- Receives the bend drive of a robot wrist from a mitre pinion and passes it into a reducer's input sleeve.
- Distances are from the apex of the two gear axes, outward along this gear's own.
- Pinion: module 3, 20 teeth, 9 mm face, at 90°, ratio 1 to 1.
- Input sleeve: end faces at 42 and 119; plain bore of 22.04 mm from 42 to 103; internal spline, module 1, 18 teeth, from 103 to 119. The reducer carries the sleeve.
- A shim of 0.1 to 0.5 mm between gear and sleeve sets the mesh.
- Peak torque 55 N m, rated 18, at about 1,960 rpm in both directions.
- The head must pass a 68 mm bore.
- It must not creep out of the sleeve.
- Make 800 a year.

The reducer's sleeve already runs in bearings, so the gear needs none of its own. A 22 mm pilot, 53 mm long, centres it in the plain bore with 0.04 mm of play, and the spline only carries torque.

The mesh pushes the gear away from the apex. A 30 mm shoulder at 41.7 takes that push through a 0.3 mm shim onto the sleeve's face. A circlip behind the spline stops it from moving the other way. Its groove is 1.3 mm wide and ends 78.6 mm from the shoulder, because the thickest shim, 0.5 mm, takes 78.5 with 77 of sleeve and 1 of circlip. The usual groove of 1.1 mm would end at 78.4, and the circlip would not go in. With the thinnest shim the gear has 0.5 mm of play toward the apex, but the mesh pushes it back.

Between pilot and spline the shank necks to 15 mm, just below the spline's roots, so the cutter runs out there. It is the weakest section: 55 N m / 0.66 cm³ gives 83 MPa at peak, which the steel takes easily.

I turn it solid from 16MnCr5 and cut 20 teeth, 64 mm over the tips. Only the head is carburised, which leaves the spline as cut, and the pilot is then ground.

The model, in build123d:

```python
"""Bend gear."""

import math
from types import SimpleNamespace as Sizes
from build123d import *

RIGHT = Rot(90, 0, 0)
UP = Rot(0, 0, 0)
CUT = Mode.SUBTRACT


def polar(radius, angle, x=0, y=0):
    return x + radius * math.cos(math.radians(angle)), y + radius * math.sin(math.radians(angle))


def spin(angle):
    return Rot(0, 0, angle)


def up(height):
    return Pos(0, 0, height)


TRANSFER = Sizes(module=2, rear=66, front=42, hub=78, y=85, end=97)
BIG_MITRE = Sizes(module=3, teeth=20, face=9)
SPLINE_5 = (1.5, 24)
SPLINE_6 = (1, 14)
SPLINE_BEND = (1, 18)
BACKLASH, MITRE_PLAY, SPLINE_PLAY = 0.1, 0.07, 0.03  # taken off each tooth
CIRCLIP = {11: (10.5, 1, 16), 15: (14.3, 1, 21), 17: (16.2, 1, 20.5), 40: (37.5, 1.75, 48), 65: (62, 2.5, 74)}  # DIN 471: groove, width, outside
MITRE_SPLINE = Sizes(bend_pinion=(*SPLINE_5, 242, 262), bend_gear=(*SPLINE_BEND, 103, 119), flange_pinion=(*SPLINE_6, 272, 290), cross=(*SPLINE_6, TRANSFER.y + 1, TRANSFER.end))
OUTPUT = {1: 300, 2: 100, 3: 110, 4: -230, 5: -45, 6: 199}
BEND_PILOT = 22
MITRE_SHIM = {bore: Sizes(bore=bore + 0.1, d=outside, thick=0.3) for bore, outside in ((17, 21), (22, 30), (40, 50))}  # picked to set each mitre gear in its mesh


def outline(points, plane=Plane.XY):
    """A sketch through corners (u, v) or (u, v, radius)."""
    if sum(a[0] * b[1] - a[1] * b[0] for a, b in zip(points, points[1:] + points[:1])) < 0:
        points = points[::-1]
    with BuildSketch(plane) as sketch:
        Polygon(*[p[:2] for p in points], align=None)
        for u, v, radius in (p for p in points if len(p) > 2 and p[2]):
            fillet(sketch.vertices().sort_by_distance((u, v, 0))[0], radius)
    return sketch.sketch


def broken(profile, edge):
    """The profile with a chamfer on each square outside corner."""
    sense = sum(a[0] * b[1] - a[1] * b[0] for a, b in zip(profile, profile[1:] + profile[:1]))
    points = []
    for before, here, after in zip(profile[-1:] + profile[:-1], profile, profile[1:] + profile[:1]):
        p = Vector(*here[:2])
        a, b = p - Vector(*before[:2]), Vector(*after[:2]) - p
        if edge and len(here) == 2 and p.X > 0 and a.cross(b).Z * sense > 0 and abs(a.dot(b)) < 1e-6 and min(a.length, b.length) > 3.2 * edge:
            points += [(q.X, q.Y) for q in (p - a.normalized() * edge, p + b.normalized() * edge)]
        else:
            points.append(here)
    return points


def turn(profile, at=UP, edge=0.5, mode=Mode.ADD):
    """Revolves (radius, z) corners about the z axis of at."""
    revolve(outline(broken(profile, edge), Plane(at * RIGHT)), Axis(at.position, Plane(at).z_dir), mode=mode)


def stepped(start, *steps):
    """The corners of a stepped shaft or bore: from start, each (diameter, end)."""
    return [point for (d, z1), z0 in zip(steps, [start, *(z for _, z in steps)]) for point in ((d / 2, z0), (d / 2, z1))]


def shaft(outside, inside=None, **how):
    """A turned piece from its stepped outside and its stepped bore, both toward +z."""
    profile = outside + (inside or [(0, outside[0][1]), (0, outside[-1][1])])[::-1]
    turn([p for k, p in enumerate(profile) if p != profile[k - 1]], **how)


def involute(angle):
    return math.tan(angle) - angle


def half_tooth(module, teeth, radius, backlash):
    """Half the angle that a 20 degree involute tooth covers at this radius."""
    pitch, pressure = module * teeth / 2, math.radians(20)
    return math.degrees((math.pi * module - 2 * backlash) / 4 / pitch + involute(pressure) - involute(math.acos(min(1, pitch * math.cos(pressure) / radius))))


def gear_outline(module, teeth, backlash, tip, root):
    """A gear with a tooth on +x; tip and root in modules from the pitch circle."""
    pitch = module * teeth / 2
    high, low = pitch + tip * module, pitch - root * module
    foot = max(low, pitch * math.cos(math.radians(20)))
    flank = [(r, half_tooth(module, teeth, r, backlash)) for r in (foot, pitch, high)]
    edges = []
    for middle in (360 * k / teeth for k in range(teeth)):
        rising, falling = [polar(r, middle - a) for r, a in flank], [polar(r, middle + a) for r, a in flank[::-1]]
        following = middle + 360 / teeth - flank[0][1]
        floor = [falling[-1], *[polar(low, middle + flank[0][1]), polar(low, following)] * (foot > low), polar(foot, following)]
        edges += [Edge.make_three_point_arc(*rising), Edge.make_line(rising[-1], falling[0]), Edge.make_three_point_arc(*falling), *map(Edge.make_line, floor, floor[1:])]
    return Face(Wire(edges))


def cut_teeth(module, teeth, z0, z1, phase=0):
    wheel = gear_outline(module, teeth, BACKLASH if module >= 2 else SPLINE_PLAY, 1.1, 1.25)
    with BuildSketch(Plane(up(z0) * spin(phase))) as gaps:
        Circle(module * (teeth / 2 + 1.5))
        add(wheel, mode=CUT)
    extrude(gaps.sketch, z1 - z0, mode=CUT)


def mitre_point(gear, height, scale=1):
    """(radius, z) on the back cone of a mitre gear, height over the pitch cone; scale draws it toward the apex."""
    pitch = gear.module * gear.teeth / 2
    return scale * (pitch + height / math.sqrt(2)), scale * (pitch - height / math.sqrt(2))


def mitre_toe(gear):
    return 1 - gear.face * math.sqrt(2) / (gear.module * gear.teeth)


def mitre_head(gear):
    tip, back = gear.module, -2.2 * gear.module
    return [mitre_point(gear, back, mitre_toe(gear)), mitre_point(gear, tip, mitre_toe(gear)), mitre_point(gear, tip), mitre_point(gear, back)]


def mitre_gap(gear, scale=1):
    """The edges of one tooth gap, from tip to tip: involutes of the back cone and a full round root."""
    m, teeth = gear.module, gear.teeth * math.sqrt(2)
    cone = m * teeth / 2
    flank = [polar(r, 180 / teeth - half_tooth(m, teeth, r, MITRE_PLAY), -cone) for r in (cone + 1.3 * m, cone, 0.95 * cone)]
    flank += [(-0.95 * m, 0.93 * flank[2][1]), (-1.5 * m, 0)]
    p = [Vector(r, scale * side * t, z) for side, half in ((1, flank), (-1, flank[-2::-1])) for h, t in half for r, z in [mitre_point(gear, h, scale)]]
    return [Edge.make_three_point_arc(*p[0:3]), Edge.make_line(*p[2:4]), Edge.make_three_point_arc(*p[3:6]), Edge.make_line(*p[5:7]), Edge.make_three_point_arc(*p[6:9])]


def cut_mitre(gear):
    ends = [mitre_gap(gear, scale) for scale in (mitre_toe(gear) - 0.05, 1.03)]
    gap = Solid.make_loft([Wire([*e, Edge.make_line(e[-1] @ 1, e[0] @ 0)]) for e in ends], ruled=True)
    with PolarLocations(0, gear.teeth, 180 / gear.teeth):
        add(gap, mode=CUT)


def spline_tip(spline):
    return spline[0] * (spline[1] + 2)


def clip_groove(d, z):
    return CIRCLIP[d][0], z + CIRCLIP[d][1] + 0.1


def mitre(gear, shank, spline, bore=()):
    """A mitre gear in one piece with its splined shank."""
    head = mitre_head(gear)
    with BuildPart() as part:
        shaft(head + stepped(head[-1][1], *shank), bore and stepped(head[0][1], *bore), edge=0.3)
        cut_mitre(gear)
        cut_teeth(*spline)
    return part.part


z0, z1 = MITRE_SPLINE.bend_gear[2:]
shim_room = 0.5 - MITRE_SHIM[22].thick  # widens the circlip's groove, so that it also suits the thickest shim

result = mitre(BIG_MITRE, [(30, -OUTPUT[5] - 3 - MITRE_SHIM[22].thick), (BEND_PILOT, z0 - 8), (15, z0), (spline_tip(SPLINE_BEND), z1), clip_groove(15, z1 + shim_room), (15, z1 + 4)], MITRE_SPLINE.bend_gear)
```
